Design the seal between the air duct and the blower's intake. Any leak here draws air from inside the body instead of from the dust chamber.

- Take the intake's axis as datum. The duct's flat cover and the blower's flat face lie square to it, 2.0 mm apart.
- Both have a 27 mm hole on the axis.
- The duct's cover ends in a half circle of 22 mm radius round the same axis; the blower's face is larger.
- The suction is about 3 kPa.
- The blower floats on soft mounts and vibrates at 300 Hz, and the seal must not carry that into the duct.

The duct goes in after the blower and closes on it along the axis. One per robot, 50,000 a year.

A soft foam ring suits a joint that must seal but not hold. Rubber of the same size would bridge the blower's soft mounts and push on it much harder.

The ring is 3 mm thick in a 2 mm gap, so it is squeezed by a third. That takes up tolerance in the gap and still leaves the foam soft.

Its hole is 27 mm, the same as the two openings, so no edge stands in the air stream. The outside is 39 mm. This gives a sealing band 6 mm wide and keeps it 2.5 mm inside the round end of the duct's cover, so the whole band is backed.

The suction acts across the band's 2 mm height and pulls the ring inward with little force; adhesive on the duct's side holds it there and during assembly. It is die cut from sheet, being flat with one outline and one hole.

The part in FreeCAD (millimetres):

```python
"""Blower gasket."""

import FreeCAD as App
import Part
from FreeCAD import Vector


def washer(d, hole, thickness):
    return Part.makeCylinder(d / 2, thickness).cut(Part.makeCylinder(hole / 2, thickness))


INTAKE_D = 27


def make_fan_gasket():
    return washer(INTAKE_D + 12, INTAKE_D, 3)


result = make_fan_gasket()
Part.show(result)
```
